The end of a 5 mm wire rope has to be held on a hoist's drum so that a fitter can change the rope through a hatch.

Count from the drum's end face and its axis. The drum has a flat there, 52 mm from the axis, 15.5 mm long and about 32 mm wide. The rope grooves, whose floors lie 52.35 mm from the axis, still cut into it beyond 6 mm either side of its middle. Two M5 threads go into it, 5 mm from the end and 16 mm apart. The rope crosses the flat at right angles to the axis, its middle 12.5 mm from the end.

Nearly six turns stay on the drum at the lowest hook position. Friction leaves about 40 N for the clamp even at the drive's limit.

Everything, screw heads included, must turn within a radius of 71 mm. A fixed shroud begins 17 mm from the drum's end, and a plate stands 5 mm beyond it. 100 a year, indoors.

Forty newtons is little, so the clamp only needs a sure grip that cannot be set wrong. It is a block with a step: the heel stands on the drum's flat and the toe presses the rope. The step is 4 mm high over a 5 mm rope, so tightening the screws until the heel seats squeezes the rope by a fifth every time. That holds for the middle 12 mm; toward the block's ends the grooves give the rope more room, and from 12 mm off the middle it is no longer squeezed. Forty newtons need only 200 N on the rope at a friction of 0.1 on both sides, which two M5 screws exceed many times.

The toe is 5.5 mm wide and covers the rope, which lies 10 to 15 mm from the drum's end. The block is 28 x 15 x 10 mm. It fits on the flat and ends 2 mm before the shroud. With M5 cap heads on top the corner radius is 68 mm, inside the 71 mm allowed.

C45 flat bar is sawn to length, milled for the step and drilled 5.5 mm for the screws.

The model, in build123d:

```python
"""Rope clamp. Its heel stands on the drum's flat and its toe squeezes the rope by a fifth.

z = 0 is the flat, 52 mm from the drum's axis; y = 0 is the drum's end face, and the drum lies toward -y.
"""

from build123d import *

CLEAR = {3: 3.4, 4: 4.5, 5: 5.5, 6: 6.6, 8: 9, 10: 11, 12: 13, 16: 18}
ROPE_CLAMP = (28, 15, 10)
ROPE_CLAMP_TOE = 5.5
ROPE_CLAMP_STEP = 4
ROPE_CLAMP_SCREWS = (16, 5)
ON_FLOOR = (Align.CENTER, Align.CENTER, Align.MIN)
SIDES = (-1, 1)

with BuildPart() as clamp:
    Box(*ROPE_CLAMP, align=(Align.CENTER, Align.MAX, Align.MIN))
    with Locations((0, -ROPE_CLAMP[1])):
        Box(ROPE_CLAMP[0], 2 * ROPE_CLAMP_TOE, ROPE_CLAMP_STEP, align=ON_FLOOR, mode=Mode.SUBTRACT)
    with Locations(*[(s * ROPE_CLAMP_SCREWS[0] / 2, -ROPE_CLAMP_SCREWS[1]) for s in SIDES]):
        Hole(CLEAR[5] / 2)

result = clamp.part
```
